The underside of a sensor table's base is open, with the control board inside, and some of the board's parts carry 110 V. Close it.

Zero is the bench the base stands on, at the middle of the base. The base has a recess of 90.4 x 94.4 mm with 4.2 mm corners, 2.8 mm deep. In its floor are six M3 threads, at x = −31, 0 and 31 mm, y = ±42 mm. The opening behind is about 78 mm square, and 89 mm at its widest. The tallest parts on the board end 3.9 mm above the bench, so a finger pressing with 30 N must not bend the cover on to them. Nothing may touch the bench, or the base will rock. The base is of steel and is earthed.

The cover comes off only for service. Quantity: 50 a year.

A flat plate is enough, so it is cut by laser from 5052 sheet, anodised, and only then drilled and countersunk in a jig. At 90 x 94 mm it has 0.2 mm of play on every side of the recess.

The holes come last because anodising insulates, and a loose 110 V wire could make an unearthed cover live. Through their bare cones the screws earth the cover to the base. With five screws tight and the sixth still out, a meter from the empty hole's bare cone to bare metal on the base must show less than 0.1 ohm. The anodised face would read open, and a screw's head would not prove that the cover is earthed.

The thickness is 2.5 mm. Seated in the 2.8 mm recess, the cover stays 0.3 mm off the bench. The screws are M3 countersunk, since any raised head would touch the bench. Their cones take about 1.45 mm of the sheet and leave 1 mm under them to clamp.

Stiffness is no problem. Even over 89 mm each way, 30 N in the middle bends the sheet by about 0.13 x 30 x 89² / (70,000 x 2.5³) = 0.03 mm, against 1.1 mm of gap to the board's tallest parts.

CAD program (OpenSCAD, mm):

```openscad
// Bottom cover, drawn upside down: its outer face, z = 0 here, is turned to the bench and lies 0.3 above it.

$fn = 96;
eps = 0.01;

CLEAR = 3.4;      // M3
HEAD_CONE = 6.3;  // where the head's cone would meet its face: the ISO 15065 countersink
COVER_L = 90;
COVER_W = 94;
COVER_T = 2.5;
COVER_R = 4;
COVER_CORNERS = [for (x = [-31, 31], y = [-42, 42]) [x, y]];
COVER_MIDDLES = [[0, -42], [0, 42]];

// A clearance hole from z = 0 down that takes a flat head flush.
module countersunk_hole(depth) {
    cone = HEAD_CONE / 2;
    hole = CLEAR / 2;
    rotate_extrude()
        polygon([
            [0, eps], [cone + eps, eps],
            [hole, hole - cone], [hole, -depth - eps], [0, -depth - eps]
        ]);
}

module cover_outline() {
    offset(r = COVER_R)
        square([COVER_L - 2 * COVER_R, COVER_W - 2 * COVER_R], center = true);
}

module cover() {  // its outer face is z = 0
    difference() {
        translate([0, 0, -COVER_T])
            linear_extrude(COVER_T)
                cover_outline();
        for (p = concat(COVER_CORNERS, COVER_MIDDLES))
            translate(p)
                countersunk_hole(COVER_T);
    }
}

cover();
```
